Chains drive the rollers of a pallet deck inside a side channel 1,458 long, 130 high and 6 thick, with 40 mm flanges, and this is the fixed part of their cover. From the channel's mid-length, outer face and underside, ten roller places lie 75 up at 150.8 pitch, the one at -679 being empty and the others holding 80 mm rollers; the chains reach 54 inward, and two more come up through the bottom, spreading to 94 either side of the middle at 16 up. A separate lid closes the nine rollers from -582 onward, down to 47 up, an M6 thread is in the top flange at -603, 24 inward, the channel's top is cut away 16 deep through flange and outer face, 86 wide over each roller and from 636 out to both ends, and brackets cover the channel's ends 45 inward and its outer face beyond 703; 60 a year.

Fingers must stay out, yet the rollers must lift out once the lid is off. So the fixed part is only a low skirt under the nine rollers, and a full-height box at the empty place.

It is folded from 2 mm S235 and welded onto the lower flange. The wall stands 70 inward, 14 clear of the chains. The skirt reaches 55 up, so the lid overlaps it by 8, and it is scalloped on an 86 mm circle to leave 3 round each roller.

The box starts at -585, 3 from the lid. It keeps a full 86 mm hole, so one hole pattern serves all ten places and a plug shuts this one. Its top lies on the channel, with a 6.6 hole for the screw, and folds down over the outer face to shut the cut there, ending at -700, short of the bracket. The end walls begin 47 inward for the same reason.

A notch 200 wide and 10 high, which ends 16 up, lets the drive chains through with at least 6 to spare. But it is cut through the wall too, and there it fails to keep fingers out: one can reach in under the wall to the chains, 14 behind. As these come only 54 inward, the notch must end 66 inward, where the bend begins, and leave the wall whole.

CAD program (FreeCAD, mm):

```python
"""Rear guard."""

import math

import FreeCAD as App
import Part
from FreeCAD import Vector

ROLLER_TOP = 700
ROLLER_D = 80
ROLLER_Z = ROLLER_TOP - ROLLER_D / 2
CHAIN_PITCH = 15.875
ROLLER_PITCH = 9.5 * CHAIN_PITCH
ROLLER_XS = [(k - 4.5) * ROLLER_PITCH for k in range(10)]
DECK_Z = 585
CHANNEL_L = 1458
CHANNEL_H = 130
CHANNEL_T = 6
GUARD_NOTCH_W, GUARD_NOTCH_H, GUARD_NOTCH_R = 200, 16, 6  # for the drive chains: width, height above the channel's underside, corner radius
GUARD_W, GUARD_T, GUARD_HOLE, GUARD_BACK, GUARD_LIP = 70, 2, 86, 114, 28
SKIRT_H = 55
LID_GAP = 3
LID_HALF = (CHANNEL_L - ROLLER_PITCH) / 2
GUARD_SCREW_XS, GUARD_SCREW_Y = [k * ROLLER_PITCH for k in (-4, -2, 1, 3, 4)], 24
ANGLE_T = 6
ANGLE_X = 745
ANGLE_SIDE = 42
ANGLE_END = 51
CLEAR = {3: 3.4, 4: 4.5, 5: 5.5, 6: 6.6, 8: 9, 10: 11, 12: 13.5, 16: 17.5}
X, Y, Z = Vector(1, 0, 0), Vector(0, 1, 0), Vector(0, 0, 1)


def block(xs, ys, zs):
    return Part.makeBox(xs[1] - xs[0], ys[1] - ys[0], zs[1] - zs[0], Vector(xs[0], ys[0], zs[0]))


def barrels(d, starts, way, length):
    return [Part.makeCylinder(d / 2, length, Vector(*p), way) for p in starts]


def rounded(corners):
    """A closed face in XY from (point, radius) pairs; the last corner is sharp."""
    edges = []
    last = corners[-1][0]
    for k, (p, radius) in enumerate(corners):
        start = end = p
        if radius:
            a = (corners[k - 1][0] - p).normalize()
            b = (corners[(k + 1) % len(corners)][0] - p).normalize()
            half = a.getAngle(b) / 2
            start = p + a * (radius / math.tan(half))
            end = p + b * (radius / math.tan(half))
            middle = p + (a + b).normalize() * (radius / math.sin(half) - radius)
        edges.append(Part.LineSegment(last, start).toShape())
        if radius:
            edges.append(Part.Arc(start, middle, end).toShape())
        last = end
    return Part.Face(Part.Wire(edges))


def fold(points, t, r):
    """The section of a folded sheet: the points run along one face, the metal lies on their left, r is the inside radius."""
    face = [Vector(x, y, 0) for x, y in points]
    ways = [(b - a).normalize() for a, b in zip(face, face[1:])]
    lefts = [Z.cross(way) for way in ways]
    back = [p + (a + b) * (t / (1 + a.dot(b))) for p, a, b in zip(face, lefts[:1] + lefts, lefts + lefts[-1:])]
    outside = [a.cross(b).z > 0 for a, b in zip(ways, ways[1:])]
    face_radii = [0] + [r + t * o for o in outside] + [0]
    back_radii = [0] + [r + t * (not o) for o in outside] + [0]
    return rounded(list(zip(face, face_radii)) + list(zip(back, back_radii))[::-1])


GUARD_TOP, GUARD_TAB, GUARD_BEND, GUARD_CLEAR = CHANNEL_H + GUARD_T, ANGLE_END - ANGLE_T + 2, 2 * GUARD_T, ANGLE_X - ANGLE_SIDE - LID_GAP


def make_chain_guard():
    """The fixed part: a skirt under the rollers, and a full cover at the spare place. That place is at +679 here; the mirroring below brings it to -679."""
    end = CHANNEL_L / 2
    section = [(GUARD_LIP, CHANNEL_T), (GUARD_W, CHANNEL_T), (GUARD_W, GUARD_TOP), (-GUARD_T, GUARD_TOP), (-GUARD_T, GUARD_BACK)]
    length = end - GUARD_BEND
    sheet = fold(section, GUARD_T, GUARD_T).extrude(Z * (2 * length))
    sheet.translate(Z * -length)
    sheet = sheet.rotated(Vector(0, 0, 0), Vector(1, 1, 1), 120)  # x to y, y to z, z to x

    tabs = fold([(end, GUARD_TAB), (end, GUARD_W), (-end, GUARD_W), (-end, GUARD_TAB)], GUARD_T, GUARD_T)
    tabs = tabs.extrude(Z * (GUARD_TOP - CHANNEL_T - 2 * GUARD_BEND))
    tabs.translate(Z * (CHANNEL_T + GUARD_BEND))
    guard = sheet.fuse(tabs).removeSplitter()

    guard = guard.cut(block((-end, LID_HALF - ROLLER_PITCH / 2 + GUARD_BEND + LID_GAP), (-GUARD_T, GUARD_W), (SKIRT_H, GUARD_TOP)))
    guard = guard.cut(block((GUARD_CLEAR, end), (-GUARD_T, GUARD_T), (GUARD_BACK, GUARD_TOP)))  # clear of the corner angle

    notch = block((-GUARD_NOTCH_W / 2, GUARD_NOTCH_W / 2), (0, GUARD_W), (-GUARD_NOTCH_H, GUARD_NOTCH_H))
    notch = notch.makeFillet(GUARD_NOTCH_R, [e for e in notch.Edges if e.BoundBox.YLength > GUARD_W / 2])
    guard = guard.cut(notch)

    holes = barrels(GUARD_HOLE, [(x, GUARD_W, ROLLER_Z - DECK_Z) for x in ROLLER_XS], -Y, GUARD_T)
    holes += barrels(CLEAR[6], [(GUARD_SCREW_XS[-1], GUARD_SCREW_Y, GUARD_TOP)], -Z, GUARD_T)
    return guard.cut(holes).removeSplitter()


result = make_chain_guard().mirror(Vector(0, 0, 0), X)
Part.show(result)
```
